- Closes an unused outlet of a high-pressure water pump. The customer may take it out later and use the port.
- Datum: the port's face, outward positive.
- Port: 3/4 inch NPT in brass, to ASME B1.20.1. Pitch diameter 25.117 mm at the face, taper 1:16, pitch 1.814 mm, hand-tight engagement 8.61 mm. A wrench takes it about one turn farther.
- Pressure: 69 bar, which pushes outward with about 3.4 kN.
- The next port is 80 mm away, and an ordinary spanner must fit.
- Water up to 60 °C inside, weather and hosing outside.
- One per pump, 3,000 a year.

A taper thread seals on its own flanks with pipe sealant, so the plug needs no seat or washer. I turn it from hexagon bar in C360 brass, which cuts cleanly and suits the brass port, and chrome it.

The bar is 28.575 mm across flats (1 1/8 inch), a stock size. It is just larger than the thread's thick end at 26.8 mm, so the head needs no milling.

The threaded end reaches 8.61 mm into the port when hand-tight. Outside the face the thread goes on for another 5.4 mm, then comes a 4 mm neck of 22.5 mm, below the thread's root, where the tool runs out. The head stands 9.4 mm off the port at hand-tight, so the extra turn of 1.8 mm can't bring it against the face. The head is 10 mm high for the spanner.

The model, in CadQuery:

```python
"""Port plug."""

from math import atan2, degrees, radians, tan
import cadquery as cq

PIPE_TAPER = 1 / 16
PIPE_HEIGHT = 0.75
PORT_THREAD = 25.117
PORT_PITCH = 1.814
PLUG_AF, PLUG_HEAD = 28.575, 10
PLUG_L, PLUG_RELIEF, PLUG_NECK, PLUG_TURNS = 18, 4, 22.5, (-6.5, 3.5)
PLUG_IN = 8.61


def slope(angle):
    return tan(radians(angle))


def outline(*corners):
    """Half the section of a round piece, from its corners as (diameter, height)."""
    return cq.Workplane("XZ").polyline([(d / 2, z) for d, z in corners]).close()


def pipe_groove(d, pitch, first, last, way):
    """The groove of a 60 degree taper thread, between two turns counted from z = 0, where its pitch diameter is d; way is +1 in a port and -1 on a plug."""
    z, h = first * pitch, PIPE_HEIGHT * pitch
    start, mouth = d + z * PIPE_TAPER, h + 0.14  # the groove's open side lies a little beyond the crests
    narrow, wide = pitch / 4 - h / 2 * slope(30), pitch / 4 + mouth / 2 * slope(30)
    helix = cq.Wire.makeHelix(
        pitch, (last - first) * pitch, start / 2, cq.Vector(0, 0, z), angle=degrees(atan2(PIPE_TAPER, 2))
    ).Edges()[0]
    n = round(last - first)
    turns = [helix.trim(helix.paramAt(k / n), helix.paramAt((k + 1) / n)) for k in range(n)]
    return outline(
        (start + way * h, z - narrow),
        (start + way * h, z + narrow),
        (start - way * mouth, z + wide),
        (start - way * mouth, z - wide),
    ).sweep(cq.Wire.assembleEdges(turns), isFrenet=True)


def hexagon(af, h):
    """A hexagon on z = 0, its corners turned off at 30 degrees."""
    land, wide = af - 0.5, 1.2 * af
    drop = (wide - land) / 2 * slope(30)
    turned = outline(
        (0, 0), (land, 0), (wide, drop), (wide, h - drop), (land, h), (0, h)
    ).revolve(360, (0, 0, 0), (0, 1, 0))
    return (
        cq.Workplane("XY")
        .transformed(rotate=(0, 0, 30))
        .polygon(6, af, circumscribed=True)
        .extrude(h)
        .intersect(turned)
    )


def plug_blank():
    """The port plug before it is threaded; z = 0 lies on its port's face when it is hand-tight."""
    head, major = PLUG_L - PLUG_IN, PORT_THREAD + PIPE_HEIGHT * PORT_PITCH
    taper = [(major + z * PIPE_TAPER, z) for z in (PORT_PITCH - PLUG_IN, head - PLUG_RELIEF)]
    return (
        outline(
            (0, -PLUG_IN),
            (PLUG_NECK, -PLUG_IN),
            *taper,
            (PLUG_NECK, head - PLUG_RELIEF),
            (PLUG_NECK, head),
            (0, head),
        )
        .revolve(360, (0, 0, 0), (0, 1, 0))
        .union(hexagon(PLUG_AF, PLUG_HEAD).translate((0, 0, head)))
    )


result = plug_blank().cut(pipe_groove(PORT_THREAD, PORT_PITCH, *PLUG_TURNS, -1))
```
